Insulating lid of a 75 V capacitor; sizes in mm, heights from the can's underside, x through the terminals.

Can: bore 34; ledge at 40° to the axis, radius 16.2 at height 74.7 to 16.6 at 75.3; throat 31.4. Seal ring: 29.8 inside, on the lid at 77.5, pressing with up to 800 N for life.

Posts: x = ±6.35, 8 across, heights 65 to 82.5; 9.6 collars, 78.5 to 80; 7.2 grooves, 1 wide, from 71 and 73; knurled from 75 to 78.5. Each takes 2 N·m and a 40 N pull. Tabs 6 wide fill x = ±3.8 to ±13 below. Mark the positive, at negative x.

Vent plug at y = -7.8: 4 hole, 3 long, head seated at 79.4 in a 6 recess.

Roll: 29.7 across, 5 core, top at 57.3. Hold it against 10 g; its paper edge may be crushed by 1.

Glycol inside, 85 °C, 10 bar once; 200,000 yearly.

A lasting load of up to 800 N at 85 °C rules out plastics that creep, so the lid is phenolic, transfer-moulded round both posts. Resin fills their grooves, which seals them and holds them against the pull. Round grooves cannot stop a post from turning, so the knurl under its collar takes the 2 N·m. The tool shuts on the collars.

The deck is 7 mm thick, from 73 to 80 mm. Its rim has a cone to match the ledge, 0.2 mm of radial play in the bore, and a step of 14 mm radius for the ring. Bosses 13.5 mm across carry the posts down to 65.2 mm, so the post feet stand 0.2 mm proud and the tabs meet metal.

Three ribs, 2.4 mm thick at the root, reach down to 56.3 mm and bite 1 mm into the roll's paper. They stand at 90°, 235° and 305°, clear of tabs and vent. A peg tapering from 5.2 to 4.9 mm enters the core.

Around the vent hole the deck is thinned from both sides to 3 mm. A raised cross marks the positive. Draft is 1°, and there is also a shallow round mould mark.

CAD program (FreeCAD, mm):

```python
"""Cover. Phenolic deck, moulded round both posts."""

import math

import FreeCAD as App
import Part
from FreeCAD import Vector

CAN_D = 35
CAN_L = 80
WALL = 0.5
FLOOR = 2
BEAD_Z = 73.4
BEAD_W = 4.2
BEAD_ANGLE = 40
FLOOR_RIB_H = 0.8
PEG_D, PEG_L, PEG_TIP_D, PEG_TIP_R = 5.2, 7, 4.9, 2  # snug in the roll's paper core
BORE_R = CAN_D / 2 - WALL
FOIL_W = 50
MARGIN = 2.5
FLOOR_BITE, COVER_BITE = 0.5, 1  # the ribs crush the paper margins so far
ROLL_L = FOIL_W + 2 * MARGIN
SEAT_Z = FLOOR + FLOOR_RIB_H
ROLL_Z = SEAT_Z - FLOOR_BITE
ROLL_TOP_Z = ROLL_Z + ROLL_L
POST_PITCH, POST_D, POST_H, POST_EDGE, COLLAR_D = 12.7, 8, 2.5, 0.3, 9.6
POST_L = 17.5
COLLAR_H = 1.5
FOOT_D = 6
GROOVE_D, GROOVE_W, GROOVE_ZS = 7.2, 1, (71, 73)
POST_TOP_Z = CAN_L + POST_H
FOOT_Z = POST_TOP_Z - POST_L
COVER_T, COVER_PLAY, SEAT_W, DRAFT = 7, 0.2, 1.6, 1
BOSS_D, HUB_D, BOSS_Z = 13.5, 8, FOOT_Z + 0.2
RIB_T, RIB_R, RIB_ANGLES = 2.4, 14, (90, 235, 305)  # clear of tabs and vent
STEP_R, RING_Z = 14, 77.5
MARK_D, MARK_Y, MARK_DEPTH = 5.8, 8.5, 0.2
PLUS_L, PLUS_W, PLUS_H, PLUS_Y = 3.6, 0.7, 0.3, 7.5
COVER_Z, RIB_Z = CAN_L - COVER_T, ROLL_TOP_Z - COVER_BITE
VENT_Y = -7.8
RECESS_D = 6
RECESS_H, VENT_HOLE_D, VENT_HOLE_L, VENT_LEAD_IN = 0.6, 4, 3, 0.3
VENT_Z = CAN_L - RECESS_H
POLES = [Vector(-POST_PITCH / 2, 0, 0), Vector(POST_PITCH / 2, 0, 0)]  # plus, minus
AXIS = Vector(0, 0, 1)


def slope(degrees):
    return math.tan(math.radians(degrees))


def ledge_z(inward):
    """Height of the bead's upper flank, so far in from the bore."""
    return BEAD_Z + BEAD_W / 2 + WALL * slope(BEAD_ANGLE / 2) - inward / slope(BEAD_ANGLE)


def post_body():
    """A post's outside, its knurl drawn plain: the collar and two grooves lock and seal it in the cover."""
    body = Part.makeCylinder(POST_D / 2, POST_L, Vector(0, 0, FOOT_Z))
    foot = min(body.Edges, key=lambda e: e.CenterOfMass.z)
    body = body.makeChamfer((POST_D - FOOT_D) / 2, [foot])
    top = max(body.Edges, key=lambda e: e.CenterOfMass.z)
    body = body.makeChamfer(POST_EDGE, [top])
    body = body.fuse(Part.makeCylinder(COLLAR_D / 2, COLLAR_H, Vector(0, 0, CAN_L - COLLAR_H)))
    for z in GROOVE_ZS:
        ring = Part.makeCylinder(POST_D / 2, GROOVE_W, Vector(0, 0, z))
        ring = ring.cut(Part.makeCylinder(GROOVE_D / 2, GROOVE_W, Vector(0, 0, z)))
        body = body.cut(ring)
    return body.removeSplitter()


def rib_outline(z, inset):
    """Outline of a rib along x; its square inner end is buried in the peg and hub."""
    x0, x1 = inset, RIB_R - inset
    y, r = RIB_T / 2 - inset, RIB_T / 4 - inset
    k = r * (1 - math.sqrt(0.5))
    a, b = Vector(x0, -y, z), Vector(x1 - r, -y, z)
    c, d = Vector(x1, r - y, z), Vector(x1, y - r, z)
    e, f = Vector(x1 - r, y, z), Vector(x0, y, z)
    return Part.Wire([
        Part.LineSegment(a, b).toShape(),
        Part.Arc(b, Vector(x1 - k, k - y, z), c).toShape(),
        Part.LineSegment(c, d).toShape(),
        Part.Arc(d, Vector(x1 - k, y - k, z), e).toShape(),
        Part.LineSegment(e, f).toShape(),
        Part.LineSegment(f, a).toShape(),
    ])


rim_r, spigot_r = BORE_R - COVER_PLAY, BORE_R - SEAT_W
rim_z, spigot_z, lean = ledge_z(COVER_PLAY), ledge_z(SEAT_W), slope(DRAFT)

# a cone for the bead, a step for the ring
profile = Part.makePolygon([
    Vector(0, 0, COVER_Z),
    Vector(spigot_r - (spigot_z - COVER_Z) * lean, 0, COVER_Z),
    Vector(spigot_r, 0, spigot_z),
    Vector(rim_r, 0, rim_z),
    Vector(rim_r - (RING_Z - rim_z) * lean, 0, RING_Z),
    Vector(STEP_R, 0, RING_Z),
    Vector(STEP_R - (CAN_L - RING_Z) * lean, 0, CAN_L),
    Vector(0, 0, CAN_L),
    Vector(0, 0, COVER_Z),
])
deck = Part.Face(profile).revolve(Vector(0, 0, 0), AXIS, 360)

# bosses round the posts
boss_h = COVER_Z - BOSS_Z
hub = Part.makeCone(HUB_D / 2 - boss_h * lean, HUB_D / 2, boss_h, Vector(0, 0, BOSS_Z))
boss = Part.makeCone(BOSS_D / 2 - boss_h * lean, BOSS_D / 2, boss_h, Vector(0, 0, BOSS_Z))
bosses = [hub] + [boss.translated(pole) for pole in POLES]

# ribs that clamp and key the roll
rib = Part.makeLoft([rib_outline(COVER_Z, 0), rib_outline(RIB_Z, (COVER_Z - RIB_Z) * lean)], True, True)
ribs = [rib.rotated(Vector(0, 0, 0), AXIS, angle) for angle in RIB_ANGLES]

# peg, its tip rounded
tip = Vector(PEG_TIP_D / 2, 0, RIB_Z - PEG_L)
shoulder = Vector(PEG_D / 2, 0, RIB_Z)
side = (shoulder - tip).normalize()
setback = PEG_TIP_R / math.tan(side.getAngle(Vector(-1, 0, 0)) / 2)
round_start = tip - Vector(setback, 0, 0)
round_end = tip + side * setback
centre = round_start + Vector(0, 0, PEG_TIP_R)
round_mid = centre + (tip - centre).normalize() * PEG_TIP_R
flanks = Part.makePolygon([
    round_end,
    shoulder,
    Vector(PEG_D / 2 + (BOSS_Z - RIB_Z) * lean, 0, BOSS_Z),
    Vector(0, 0, BOSS_Z),
    Vector(0, 0, RIB_Z - PEG_L),
    round_start,
])
profile = Part.Wire([Part.Arc(round_start, round_mid, round_end).toShape()] + flanks.Edges)
peg = Part.Face(profile).revolve(Vector(0, 0, 0), AXIS, 360)

# raised cross at the positive post
plus = [
    Part.makeBox(x, y, PLUS_H, Vector(-POST_PITCH / 2 - x / 2, PLUS_Y - y / 2, CAN_L))
    for x, y in ((PLUS_L, PLUS_W), (PLUS_W, PLUS_L))
]

cover = deck.multiFuse(bosses + ribs + [peg] + plus).removeSplitter()

# stepped vent hole
vent_top = Vector(0, VENT_Y, VENT_Z)
vent_bottom = Vector(0, VENT_Y, VENT_Z - VENT_HOLE_L)
recess_r = RECESS_D / 2 + COVER_T * lean
vent = [
    Part.makeCylinder(VENT_HOLE_D / 2, VENT_HOLE_L, vent_bottom),
    Part.makeCone(VENT_HOLE_D / 2 + VENT_LEAD_IN, VENT_HOLE_D / 2, VENT_LEAD_IN / slope(60 / 2),
                  vent_top, Vector(0, 0, -1)),
    Part.makeCone(RECESS_D / 2, recess_r, COVER_T, vent_top),
    Part.makeCone(RECESS_D / 2, recess_r, COVER_T, vent_bottom, Vector(0, 0, -1)),
]
for tool in vent:
    cover = cover.cut(tool)

# round mould mark
cover = cover.cut(Part.makeCylinder(MARK_D / 2, MARK_DEPTH, Vector(0, MARK_Y, CAN_L - MARK_DEPTH)))

post = post_body()
for pole in POLES:
    cover = cover.cut(post.translated(pole))

result = cover.removeSplitter()
Part.show(result)
```
